A wrap-spring brake warms up whenever a bed is lowered: 1270 J a stroke, once in twenty minutes, or 1.1 W on average. I want a part that draws this heat to a metal bracket.

Take z along the brake's axis. The spring is 33 mm across and lies from z = −9.7 to 3.1. Its end leaves towards −y near x = −4, between z = −9.7 and −5.7, and must stay free. The bracket has a flat boss, 8 across, facing the axis at y = −17.1. An M4 screw goes into it along y at x = −24.0, z = 0, and can clamp your part. Housing ribs leave a bore of 36.2 round the axis. Flat walls stand closer, at y = 17.6 and, where x is above 0, at y = −17.6.

The spring must still be able to slip on its drum. 100,000 pieces a year.

Half-hard copper strip, 0.6 mm thick, conducts well and is springy enough to clasp the coil. Outline and screw hole are stamped, and a multi-slide wraps the strip round a mandrel.

The band is 13 wide, about the length of the coil, and 32 across inside. At 33 it would only touch the coil; 1 mm smaller, it is sprung open to 33 and clasps it. That bends the copper to 120,000 × 0.3 × (1/16.3 − 1/16.8) = 66 N/mm² on average and up to about twice that at the back, where soft strip would yield; half-hard bears 180. On the coil, with 0.6 of copper, it stays 1 mm clear of the ribs, but only 0.5 mm clear of the flat walls. It wraps 290°, or 281° once sprung open, and the opening lies where the spring's end comes out.

The tail runs off at a tangent, so it lies flat on the boss without another bend, and has a 4.4 hole for the screw. It is only 8.5 wide, which leaves 0.8 mm beside the spring's end. Over the 24 mm to the screw it conducts 390 × 0.0085 × 0.0006 / 0.024 = 0.083 W/K, so 1.1 W costs about 13 K. Within one stroke the heat comes faster than that, and the drum still warms.

CAD program (CadQuery, mm):

```python
"""Heat collar. z = 0 at the eye of its tail."""

import math
import cadquery as cq

MODULE = 1.25
TEETH = 32
WORM_PITCH_D = 7.5
LEAD_ANGLE = math.degrees(math.asin(MODULE / WORM_PITCH_D))
WORM_LEAD = math.pi * MODULE / math.cos(math.radians(LEAD_ANGLE))
WHEEL_PITCH_D = TEETH * WORM_LEAD / math.pi
MOTOR_Z = (WHEEL_PITCH_D + WORM_PITCH_D) / 2
DRUM_D = 30
M4_HOLE_D = 4.4
BRAKE_T = 1.5
BRAKE_R = (DRUM_D + BRAKE_T) / 2
HEAT_T, HEAT_W, HEAT_TAIL_W, HEAT_WRAP, HEAT_LEG, HEAT_PAST_EYE = 0.6, 13, 8.5, 290, 1.5, 3.6
HEAT_R, HEAT_TAIL = BRAKE_R + BRAKE_T / 2, MOTOR_Z + HEAT_PAST_EYE
HEAT_SQUEEZE = 1  # the band is drawn free, this much smaller inside than the coil that springs it open

section_at = (-HEAT_R - HEAT_T / 2, HEAT_PAST_EYE - HEAT_W / 2)

band = (
    cq.Workplane("YZ")
    .moveTo(*section_at)
    .rect(HEAT_T, HEAT_W)
    .revolve(HEAT_WRAP, (-HEAT_SQUEEZE / 2, 0), (-HEAT_SQUEEZE / 2, 1))  # the tail stays level with its boss
)
leg = (
    cq.Workplane("YZ")
    .moveTo(*section_at)
    .rect(HEAT_T, HEAT_W)
    .extrude(HEAT_LEG)
    .rotate((0, -HEAT_SQUEEZE / 2, 0), (0, -HEAT_SQUEEZE / 2, 1), HEAT_WRAP)
)
tail = (
    cq.Workplane("XZ")
    .workplane(offset=HEAT_R)
    .moveTo(-HEAT_TAIL / 2, HEAT_PAST_EYE - HEAT_TAIL_W / 2)
    .rect(HEAT_TAIL, HEAT_TAIL_W)
    .moveTo(-MOTOR_Z, 0)
    .circle(M4_HOLE_D / 2)
    .extrude(HEAT_T)
)

result = band.union(leg).union(tail)
```
